A cord winch lifts the boom of a small robot. Its shaft lies between two posts, driven at one end by a gearmotor.

Measured from the driven end:
- 0 to 11 mm sits in a coupling hub bored 12 mm, held by an M4 set screw.
- Plain plastic bushes, bored to suit the shaft, run from 11 to 31 and from 215 to 235 mm.
- The drum is held by another M4 set screw at 138 mm. Its cord pulls between 145 and 150 mm.

The motor stalls at 1.3 N m, which puts 118 N on the cord. Speed is 50 rpm at most. One shaft is needed a year, and weight high on the robot is unwelcome.

Bending decides this shaft. With bush centres 204 mm apart and the cord up to 80 mm from the nearer one, 118 N gives 118 x 80 x 124 / 204 = 5.7 N m.

The coupling sets the outside at 12 mm. Drawn 6061-T6 tube with a 2 mm wall has a section modulus of 136 mm³, so the stress is 42 MPa, far below the alloy's yield. A solid bar would weigh 1.8 times as much for strength that isn't needed. The 2 mm wall also gives the set screws something to press on.

Drawn tube is round and smooth enough to run in the bushes as it comes, so the piece is only sawn to 236.3 mm and deburred. That length fills the coupling's hub and ends 1 mm past the far bush. There are no shoulders or flats: the drum can be slid along and clamped where the cord runs true.

The model, in CadQuery:

```python
"""Spindle."""

import cadquery as cq

POST_TEE = (27.8, 21.4, 32, 19, 14.7)
POST_TEE_STOP = POST_TEE[2] - POST_TEE[3]
MAST_Y = 102
SPINDLE_D = 12
SPINDLE_WALL = 2
BUSH_FLANGE_T = 2
COUPLING_HUB = 11
COUPLING_PLAY = 0.3
COUPLING_Y = MAST_Y + POST_TEE[2] + BUSH_FLANGE_T + COUPLING_PLAY
SPINDLE_L = COUPLING_Y + COUPLING_HUB + MAST_Y - POST_TEE_STOP
d = SPINDLE_D
wall = SPINDLE_WALL
length = SPINDLE_L

result = cq.Workplane("XY").circle(d / 2).circle(d / 2 - wall).extrude(length)
```
